Back cheek of a hoist's upper block, also the base of its rope lock. 5,000 a year, outdoors.

Datum: axle centre, y toward the hanging eye. A 45 mm sheave runs in a 16 mm room between this cheek and the centre plate. Axle tail 6.35 mm. 4 mm rivets at (±13.5, 40) and (0, -30) clamp the cheek to that plate. That plate is 5 mm thick, and a swivel's axis lies in its middle. The cheek houses one side of the swivel: 16 mm head under a seat at y = 33, 10 mm shank.

Lock axes are turned 12° anticlockwise about the axle, seen from the centre plate with x to the right. There the 10 mm rope runs along x = 20, mid-room. Studs with 5.85 mm tails: cam (38, -32), guide (4, -57). The cam squeezes the rope toward the axle side with 550 N, 1,100 N in test, around y = -35. Its 5.5 mm peg, 12 mm from its stud, must stop at 225° and 340°. A 0.7 mm spring end anchors 9 mm out at 60°. The guide's lug is 10 mm wide, mid-room; its finger rests against x = 7, y = -40.

The cheek has to react the cam's thrust close to where it arises, so shell, bracket and jaw are one ductile iron sand casting over a core. Fabricating them would put welds between jaw and stud.

A 6 mm bracket reaches out from the 4.5 mm shell wall to both studs. The jaw stands on it from x = 7 to 17.5, and its back is the guide's rest. Its groove has a 5.25 mm radius to stop the squeezed rope from spreading; it is smooth and flares at both ends so as not to chafe it.

A notch in the bracket's edge has flanks that meet the cam's peg at its two end angles, so no separate stops are needed. A 2.25 mm pad under the guide's lug leaves it 0.75 mm of play a side.

The neck is solid, with one side of the swivel's socket cast in, and a post round the tail rivet keeps the room at 16 mm. Rivet, axle, stud and spring holes are drilled in a jig, because they are too small to cast true.

CAD program (CadQuery, mm):

```python
"""Lock cheek. The upper back cheek: its bracket carries the jaw, both studs and the cam's spring."""

import math

import cadquery as cq

ROPE_D = 10
WALL, PLAY, EDGE_R, ROOT_R = 5, 0.75, 1.2, 2
DRAFT = 1.5
HUB_W = 14.5
PITCH_R = 20
GROOVE_R = ROPE_D / 2 + 0.25
CHEEK_R, CHEEK_T, RIM_W, RIM_H, COVE_R = 25, 4.5, 2.5, 2, 5
BOSS_D, BOSS_H = 20, 2.5
WINDOWS, WINDOW_D, WINDOW_R = 4, 9.5, 16
NECK_FOOT, NECK_TOP, NECK_T, SHOULDER = 28, 42, 9, (30, 34.5)
NECK_RIVETS, LUG_R, TAIL_RIVET, TAIL_LUG_R = [(-13.5, 40), (13.5, 40)], 6, (0, -30), 6.5
RIVET_HOLE = 4.2
AXLE_SEAT = 6.5
STUD_SEAT = 6
EYE_Y = 69
SHANK_D, HEAD_D, HEAD_H, SEAT_Y = 10, 16, 4.5, 33
BECKET_Y = -75
ROOM = HUB_W + 2 * PLAY
FACE = ROOM + CHEEK_T
FALL = 12
CAM_AT = (38, -32)
CAM_OPEN, CAM_SHUT = -35, 80  # from the cam's rest on the rope: the throat is 13.5 and 4 wide
PEG_R = 12
PEG_ANGLE = 305
PEG_D = 5.5
SPRING_WIRE = 0.7
ANCHOR_R = 9
ANCHOR_ANGLE = 60
ANCHOR_D = 2
JAW_BACK, JAW_FACE, JAW_TOP, JAW_END, JAW_LEAD = 7, 17.5, -25, -44, 3.5
GUIDE_AT = (4, -57)
GUIDE_W = 10
GUIDE_LUG_R = 7.5
GUIDE_SILL = -55


def at_cam(x, y, angle):
    """A point given from the cam's centre, in axes turned by an angle."""
    c, s = math.cos(math.radians(angle)), math.sin(math.radians(angle))
    return CAM_AT[0] + x * c - y * s, CAM_AT[1] + x * s + y * c


NOTCH = [at_cam(r, side * PEG_D / 2, PEG_ANGLE - stop)  # its flanks stop the cam's peg
         for side, stop in ((-1, CAM_SHUT), (1, CAM_OPEN)) for r in (PEG_R - 7, PEG_R + 5)[::side]]
BRACKET_T, BRACKET = 6, [(-1.5, -20), (-3.4, -57), GUIDE_AT, (13, -49), (20, -49), *NOTCH, (54, -27), (17, -7)]
PAD_H = (ROOM - GUIDE_W) / 2 - PLAY
# the lock's axes on the inside of the back cheek, Z towards the centre plate
INSIDE = cq.Location((0, 0, ROOM), (0, 1, 0), 180) * cq.Location((0, 0, 0), (0, 0, 1), FALL)
ANCHOR = at_cam(ANCHOR_R, (SPRING_WIRE - ANCHOR_D) / 2, ANCHOR_ANGLE)
RIVET_HOLES = [(p, RIVET_HOLE) for p in (*NECK_RIVETS, TAIL_RIVET)]
SHELL_HOLES = [((0, 0), AXLE_SEAT), *RIVET_HOLES]
LOCK_HOLES = [(CAM_AT, STUD_SEAT), (GUIDE_AT, STUD_SEAT), (ANCHOR, ANCHOR_D)]  # in the lock's axes


def polygon(*points):
    return cq.Wire.makePolygon(points, close=True)


def near(point):
    """Selects the corner of a sketch that lies at this point."""
    return cq.selectors.NearestToPointSelector(point)


def within(low, high):
    """Selects the corners of a sketch that lie between these two points."""
    return cq.selectors.BoxSelector((*low, -1), (*high, 1))


def across(sketch):
    """A side view, extruded across the whole cheek."""
    return cq.Workplane("YZ", origin=(-2 * CHEEK_R, 0, 0)).placeSketch(sketch).extrude(4 * CHEEK_R)


def drill(body, holes):
    for (x, y), d in holes:
        body = body.cut(cq.Workplane(origin=(x, y, -2 * CHEEK_R)).circle(d / 2).extrude(4 * CHEEK_R))
    return body


def shell_outline():
    """The round shell with its neck, two neck lugs and tail lug."""
    x, y = NECK_RIVETS[1]
    low_x = TAIL_RIVET[0] + TAIL_LUG_R * math.cos(math.radians(-30))
    low_y = TAIL_RIVET[1] + TAIL_LUG_R * math.sin(math.radians(-30))
    high_x = low_x + CHEEK_R * math.cos(math.radians(60))
    high_y = low_y + CHEEK_R * math.sin(math.radians(60))
    return (
        cq.Sketch()
        .circle(CHEEK_R)
        .push([(0, y / 2)]).rect(2 * (x + LUG_R), y).reset()
        .push([(0, NECK_TOP / 2)]).rect(2 * x, NECK_TOP).reset()
        .push(NECK_RIVETS).circle(LUG_R).reset()
        .push([TAIL_RIVET]).circle(TAIL_LUG_R).reset()
        .face(polygon((low_x, low_y), (high_x, high_y), (-high_x, high_y), (-low_x, low_y)))
        .clean()
        .vertices(within((-CHEEK_R, 10), (CHEEK_R, CHEEK_R))).fillet(30).reset()
        .vertices(within((-CHEEK_R, -CHEEK_R), (CHEEK_R, -10))).fillet(12).reset()
        .vertices(within((-CHEEK_R, NECK_TOP - 0.1), (CHEEK_R, NECK_TOP + 0.1))).fillet(EDGE_R).reset()
    )


def mortise():
    """The room for a sheave, seen from the side."""
    return (
        cq.Sketch()
        .face(polygon((BECKET_Y, 0), (NECK_FOOT, 0), (NECK_FOOT - 1, ROOM), (BECKET_Y, ROOM)))
        .vertices(near((NECK_FOOT - 1, ROOM))).fillet(6).reset()
    )


def socket():
    """The stepped socket in which an eye swivels."""
    shank, head = SHANK_D / 2 + PLAY, HEAD_D / 2 + PLAY
    foot, top = SEAT_Y - HEAD_H - 2, NECK_TOP + 2 * LUG_R
    profile = (
        cq.Sketch()
        .face(polygon((0, foot), (head, foot), (head, SEAT_Y), (shank, SEAT_Y), (shank, top), (0, top)))
        .vertices(near((head, foot))).fillet(ROOT_R).reset()
    )
    return cq.Workplane(origin=(0, 0, -WALL / 2)).placeSketch(profile).revolve(360, (0, 0, 0), (0, 1, 0))


def make_cheek():
    """An outer cheek, not yet drilled. Z = 0 is the face that meets the centre plate."""
    cheek = cq.Workplane().placeSketch(shell_outline()).extrude(FACE, taper=DRAFT)

    high, low = (SHOULDER[0], FACE), (SHOULDER[1], NECK_T)
    crank = (
        cq.Sketch()
        .face(polygon(high, low, (EYE_Y, NECK_T), (EYE_Y, 2 * FACE), (0, FACE)))
        .vertices(near(high)).fillet(8).reset()
        .vertices(near(low)).fillet(ROOT_R).reset()
    )
    cheek = cheek.cut(across(crank))
    cheek = (
        cheek.edges()
        .filter(lambda e: e.BoundingBox().zmin > 1 and (e.Length() < CHEEK_R or abs(e.Center().x) > 1))
        .fillet(EDGE_R)
    )
    cheek = cheek.cut(across(mortise()))

    # spacer post
    cheek = cheek.union(cq.Solid.makeCone(TAIL_LUG_R - 1.5, TAIL_LUG_R - 1, ROOM, cq.Vector(*TAIL_RIVET)))

    boss = (
        cq.Sketch()
        .face(polygon((0, FACE - 2), (BOSS_D / 2 + 0.5, FACE - 2), (BOSS_D / 2, FACE + BOSS_H), (0, FACE + BOSS_H)))
        .vertices(near((BOSS_D / 2, FACE + BOSS_H))).fillet(1).reset()
    )
    cove_end = (-RIM_W - 0.7 * COVE_R, -0.1)
    rim_wire = (
        cq.Workplane(origin=(CHEEK_R, FACE, 0))
        .moveTo(*cove_end)
        .lineTo(-0.6, -2)
        .lineTo(-0.8, RIM_H)
        .lineTo(-RIM_W, RIM_H)
        .radiusArc(cove_end, COVE_R)
        .close()
        .val()
    )
    rim = cq.Sketch().face(rim_wire).vertices(">Y").fillet(1).reset()
    cheek = cheek.union(cq.Workplane("XZ").placeSketch(boss, rim).revolve(360, (0, 0, 0), (0, 1, 0)))

    cheek = cheek.cut(socket())

    depth = CHEEK_T + RIM_H
    window = cq.Solid.makeCone(
        WINDOW_D / 2 - depth * math.tan(math.radians(2 * DRAFT)), WINDOW_D / 2, depth, cq.Vector(0, 0, ROOM)
    )
    return cheek.cut(
        cq.Workplane().polarArray(WINDOW_R, 0, 360, WINDOWS).eachpoint(lambda loc: window.moved(loc))
    )


# the bracket's web, from the rim outward
foot = (
    cq.Sketch()
    .face(polygon(*BRACKET))
    .push([GUIDE_AT]).circle(GUIDE_LUG_R).reset()
    .push([CAM_AT]).circle(PEG_R - PEG_D / 2 - PLAY).reset()
    .clean()
    .vertices(within((JAW_BACK, GUIDE_SILL), (4 * CHEEK_R, JAW_TOP))).fillet(ROOT_R).reset()
    .wires()
    .val()
)
top = foot.offset2D(-ROOM * math.tan(math.radians(1)), "intersection")[0].moved(cq.Location((0, 0, -ROOM)))
bracket = (
    cq.Workplane()
    .circle(4 * CHEEK_R)
    .circle(CHEEK_R - 2)
    .extrude(-BRACKET_T)
    .intersect(cq.Workplane(obj=cq.Solid.makeLoft([foot, top])))
)

jaw_x, jaw_y = (JAW_BACK + JAW_FACE) / 2, (JAW_TOP + JAW_END) / 2
jaw = cq.Sketch().rect(JAW_FACE - JAW_BACK, JAW_TOP - JAW_END).vertices().fillet(2.5).reset()
bracket = (
    bracket
    .union(cq.Workplane(origin=(jaw_x, jaw_y, 0)).placeSketch(jaw).extrude(ROOM - PLAY, taper=1))
    .edges(cq.selectors.BoxSelector((JAW_BACK - 1, JAW_END - 1, -0.1), (JAW_FACE + 1, JAW_TOP + 1, 0.1)))
    .fillet(ROOT_R)
)
bracket = bracket.faces("<Z").edges().fillet(EDGE_R)

# it keeps the pinched rope from spreading, and is smooth so as not to chafe it
half = (JAW_TOP - JAW_END) / 2
side = [(GROOVE_R + 0.5 * JAW_LEAD, -half - 1), (GROOVE_R, JAW_LEAD - half - 1)]
groove = (
    cq.Sketch()
    .face(polygon((0, -half - 1), *side, *[(x, -y) for x, y in side[::-1]], (0, half + 1)))
    .vertices(within((GROOVE_R - 0.1, -half), (GROOVE_R + 0.1, half))).fillet(ROPE_D).reset()
)
bracket = bracket.cut(
    cq.Workplane(origin=(PITCH_R, jaw_y, ROOM / 2)).placeSketch(groove).revolve(360, (0, 0, 0), (0, 1, 0))
)

# pad under the guide
bracket = bracket.union(cq.Solid.makeCone(GUIDE_LUG_R - 1, GUIDE_LUG_R - 2, PAD_H, cq.Vector(*GUIDE_AT)))
bracket = drill(bracket, LOCK_HOLES)

cheek = make_cheek().union(cq.Workplane(obj=bracket.val().moved(INSIDE)))
result = drill(cheek, SHELL_HOLES)
```
